This part holds up the lid of a tabletop easel and folds into the lid's 10 mm thickness. Its datum is its hinge pin, 1.7 mm above the lid's underside. Folded, it has 114 mm of room from the pin and 124 mm of width. The hinge is a 25 mm wide butt hinge. Its leaves are 0.8 mm thick, reach 8 mm from the pin and have their backs 1.6 mm from it, with two 2 mm screws 15 mm apart and 5 mm from the pin. The lid's leaf slopes at 27° to the lid's underside. The closing leaves must stop the swing about 137° from folded. The foot stands in notches 3.2 mm deep, each a 10° ramp with a rear face square to it, in a 30 mm wide rail. At the steepest setting the first notch's root is 107 mm below the pin and 35 mm behind it. Compression reaches 85 N; 20,000 a year.

Pin to notch root is hypot(107, 35), about 113 mm. A tip with some thickness cannot reach the very root, so the prop measures 112 mm from the pin, and it still folds into the 114 mm.

It is beech, 30 x 10 mm, sawn from strip with the grain lengthwise. An 18° bevel thins the foot to 1.5 mm so that it beds deep in the notch, and a 10° taper on each side narrows it to about 20 mm. On that end 85 N is 2.8 MPa.

The hinge seat is routed into the underside at 27°, matching the lid's. These leaves can turn about 191° from lying flat, and the two slopes take off 54°, which gives the 137° stop. The slope also makes the load press the leaf against the wood, leaving about 38 N of shear on each screw.

The model, in FreeCAD:

```python
"""Prop. It runs along +y from its hinged end to a tip that is bevelled on top and tapered at both sides.

Its underside is on z = 0; the hinge pin's axis is at y = 0, z = 1.7.
"""

import FreeCAD as App
import Part
from FreeCAD import Vector
from math import cos, radians, sin, tan

LID_T = 10
PROP_L, PROP_W, PROP_BEVEL, PROP_TAPER, PROP_TIP, PROP_GAP = 112, 30, 18, 10, 1.5, 1
BEVEL_L = (LID_T - PROP_TIP) / sin(radians(PROP_BEVEL))
HINGE_L = 25
LEAF_W = 8
KNUCKLE_R = 1.6
LEAF_HOLES = [(x, 5) for x in (-7.5, 7.5)]
SEAT_SLOPE, PROP_PIN_Z = 27, 1.7    # the pin lies so far above the lid's underside
PROP_SEAT_W = HINGE_L + 0.6
HINGE_SCREW = (2, 8, 4, 1.3)


def pilots(body, plane, points, screw):
    """Blind pilot holes for a wood screw, in the face that the plane lies on."""
    for x, y in points:
        hole = Part.makeCylinder(screw[3] / 2, screw[1] - 0.5, Vector(x, y, 0))
        hole.Placement = plane
        body = body.cut(hole)
    return body


def hinge_seat(body, y, width):
    """A sloping seat with its pilots in the underside, for a leaf that runs along +y from a pin at y."""
    s, c = sin(radians(SEAT_SLOPE)), cos(radians(SEAT_SLOPE))
    seat = App.Placement(
        Vector(0, y + KNUCKLE_R * s, PROP_PIN_Z + KNUCKLE_R * c),
        App.Rotation(Vector(1, 0, 0), -SEAT_SLOPE),
    )
    space = Part.makeBox(width, 2 * LEAF_W, LID_T, Vector(-width / 2, -LEAF_W, -LID_T))
    space.Placement = seat
    return pilots(body.cut(space), seat, LEAF_HOLES, HINGE_SCREW)


bevel = (LID_T - PROP_TIP) / tan(radians(PROP_BEVEL))
profile = [(PROP_GAP, 0), (PROP_L, 0), (PROP_L, PROP_TIP), (PROP_L - bevel, LID_T), (PROP_GAP, LID_T)]
outline = Part.makePolygon([Vector(-PROP_W / 2, y, z) for y, z in profile + profile[:1]])
p = Part.Face(outline).extrude(Vector(PROP_W, 0, 0))

slope = App.Placement(Vector(0, PROP_L, PROP_TIP), App.Rotation(Vector(1, 0, 0), -PROP_BEVEL))
for side in (1, -1):
    taper = Part.makeBox(LID_T, 2 * PROP_W, 4 * LID_T, Vector(min(0, side * LID_T), -PROP_W, -2 * LID_T))
    taper.Placement = slope * App.Placement(
        Vector(side * PROP_W / 2, -BEVEL_L, 0), App.Rotation(Vector(0, 0, 1), side * PROP_TAPER)
    )
    p = p.cut(taper)

result = hinge_seat(p, 0, PROP_SEAT_W)
Part.show(result)
```
